One face of a rotary stage's housing has a 10.5 mm access hole, used now and then to reach a bearing adjuster. Close it against dust in a way that comes off with a hand key. The face is in plain view, so the result should look like a finished side and not like a patch.

The face is flat, 127 mm wide and 35 mm high. From the middle of its bottom edge, the hole's centre is 34.9 mm to one side and 28.6 mm up. Two M3 threads, 6.5 mm deep, stand 40 mm to each side of the middle, 19 mm up. Keep clear of the bench at the bottom edge and of a platter that turns 1 mm above the top edge. Two stop dogs on the platter's rim pass in front of the face: they reach 9.8 mm out from it, and their undersides are 0.55 mm above the top edge. There is no load. Indoor use; 200 a year.

Nothing pushes on this piece, so thin sheet is enough: 0.8 mm 5052, laser cut flat and left bare, with no bends. To read as a side panel it runs almost the whole face, 126 x 31 mm, with 1 mm corner radii so that it has no sharp points.

Two 3.4 mm holes, 80 mm apart on the centre line, take M3 button screws. With the screws 19 mm up, the plate spans from 3.5 to 34.5 mm above the bench, so it touches neither the bench nor the platter, and the dogs pass 1.05 mm above it.

The overlap sets the height. The access hole's top is at 28.6 + 5.25 = 33.85 mm, and the screws have 0.2 mm of play in their holes. A plate 30 mm high covers the hole by only 0.15 mm there: left to hang on its screws, it opens a slit of 0.05 mm to the dust, so the fitter has to hold it up while tightening, and so does everyone who later takes it off. At 31 mm the plate covers the hole by 0.65 mm, and by 0.45 mm even when it hangs at its lowest, so nobody has to hold it up.

The model, in CadQuery:

```python
"""Side plate. The origin is the middle of its back, 19 mm above the bottom edge of the housing's face; Z points out of the housing."""

import cadquery as cq

CLEAR = {2.5: 2.9, 3: 3.4, 4: 4.5, 5: 5.5}
PLATE_L = 126
PLATE_H = 31  # covers the access hole even when the plate hangs on its screws
PLATE_T = 0.8
PLATE_CORNER = 1
PLATE_SCREWS = 80
PLATE_HOLES = [(-PLATE_SCREWS / 2, 0), (PLATE_SCREWS / 2, 0)]

result = (
    cq.Workplane("XY")
    .rect(PLATE_L, PLATE_H)
    .extrude(PLATE_T)
    .edges("|Z")
    .fillet(PLATE_CORNER)
    .faces(">Z")
    .workplane(origin=(0, 0, PLATE_T))
    .pushPoints(PLATE_HOLES)
    .hole(CLEAR[3])
)
```
